Two joints of a welding robot end their travel when a cast lug runs into a cast dog on the lower arm. We want a cushion between them, the same for both joints, so 8,000 a year.

Each dog stands on a flat aluminium face and is 30 mm long radially, 28 mm wide and 14 mm high, with 3 mm corners. Lugs come from both sides. Half a degree past the travel, the lug's face is 24 mm from the dog's centre line. There the lugs reach 13 mm outward beyond the dog's centre at most. They pass 2 mm above the flat face.

One dog is 118 mm from its axis and takes 1,500 N m; the other is at 79 mm with 610 N m. Grease and dust are about. The cushion must not fall off, and must be quick to change.

The larger push is 1,500 / 0.118 = 12.7 kN. No small screw should carry that, so the cushion is a saddle that fits over the dog: the lug squeezes the rubber straight against the casting.

Hard nitrile rubber stands the grease. At the larger push it sees about 40 MPa, so its life is to be tested. Each side is 10 mm thick, which fills the space from the dog's flank to the lug's face. The saddle is as high as the dog, 14 mm, and open at its inner end.

At the outer end is a tail with one M6 screw, 24 mm from the dog's centre. The tail's eye has a radius of 10 mm. Even with the rubber squeezed flat, the dog's flanks stop the lugs 14 mm from its centre line, so they never reach the eye. The head sits in a pocket over 4 mm of rubber, and only keeps the saddle in place.

Pressing in a mould gives the whole shape at once, with 1° of draft on the saddle's walls, 2° in the screw's pocket and hole, and no machining.

The model, in build123d:

```python
"""Arm stop."""

import math
from collections import namedtuple
from build123d import *

CENTRE = (0, 0)
DRAFT = 2
WAYS = {"+X": (1, 0, 0), "-X": (-1, 0, 0), "+Y": (0, 1, 0), "-Y": (0, -1, 0), "+Z": (0, 0, 1), "-Z": (0, 0, -1)}


def point(way, level, spot=CENTRE):
    u, v = spot
    return {"X": (level, u, v), "Y": (u, level, v), "Z": (u, v, level)}[way[-1]]


def site(way, level, spot=CENTRE, turn=0):
    """The place on a face, with z along way."""
    across = (0, 1, 0) if way[1] == "X" else (1, 0, 0)
    return Location(Plane(point(way, level, spot), across, WAYS[way])) * Rot(0, 0, turn)


def polar(r, angle, centre=CENTRE):
    return centre[0] + r * math.cos(math.radians(angle)), centre[1] + r * math.sin(math.radians(angle))


def arcs(circles):
    """Start, middle and end of each arc of the outline that runs anticlockwise round circles (u, v, radius); a negative radius is a hollow."""
    normals = [math.degrees(math.atan2(b[1] - a[1], b[0] - a[0]) - math.acos((a[2] - b[2]) / math.dist(a[:2], b[:2])))
               for a, b in zip(circles, circles[1:] + circles[:1])]
    out = []
    for k, (u, v, r) in enumerate(circles):
        sweep = (normals[k] - normals[k - 1]) % 360 - (360 if r < 0 else 0)
        out.append([polar(r, normals[k - 1] + sweep * t, (u, v)) for t in (0, 0.5, 1)])
    return out


def outline(way, level, circles):
    """The sketch of such an outline, on a face."""
    if len(circles) == 1:
        return site(way, level, circles[0][:2], 17) * Face(Wire.make_circle(circles[0][2]))
    bends = [[point(way, level, p) for p in arc] for arc in arcs(circles)]
    edges = [e for a, b in zip(bends, bends[1:] + bends[:1]) for e in (Edge.make_three_point_arc(*a), Edge.make_line(a[2], b[0]))]
    sketch = Face(Wire(edges))
    return sketch if sketch.normal_at().dot(Vector(WAYS[way])) > 0 else -sketch


def pad(way, start, end, circles, edge=0, angle=DRAFT):
    """An outline drawn out along way with draft, and its far edge rounded."""
    along = Axis((0, 0, 0), WAYS[way])
    with BuildPart() as boss:
        extrude(outline(way, start, circles), abs(end - start))
        if angle:
            draft(boss.faces().sort_by(along)[1:-1], Plane(site(way, start)), angle)
        if edge:
            fillet(boss.faces().sort_by(along)[-1].edges(), edge)
    return boss.part


Stop = namedtuple("Stop", "r angle dog wall")  # where the dog stands, its width, and the rubber on each side
SHOULDER_STOP = Stop(118, 104.5, 28, 10)
DOG_L = 30
DOG_H = 14
STOP_TAIL = 24
STOP_GRIP = 4
stop = SHOULDER_STOP

end, inner, outer = DOG_L / 2, stop.dog / 2, stop.dog / 2 + stop.wall
side = [(end - 3, outer - 4, 4), (2 - end, outer - 2, 2), (2 - end, inner + 2, 2), (end - 3, inner - 3, -3)]
with BuildPart() as piece:
    add(pad("+Z", 0, DOG_H, [(STOP_TAIL, 0, 10), *side, *[(x, -y, r) for x, y, r in side[::-1]]], 1, 1))
    add([pad("-Z", DOG_H, STOP_GRIP, [(STOP_TAIL, 0, 6)]), pad("-Z", STOP_GRIP, 0, [(STOP_TAIL, 0, 3.4)])], mode=Mode.SUBTRACT)

result = piece.part
```
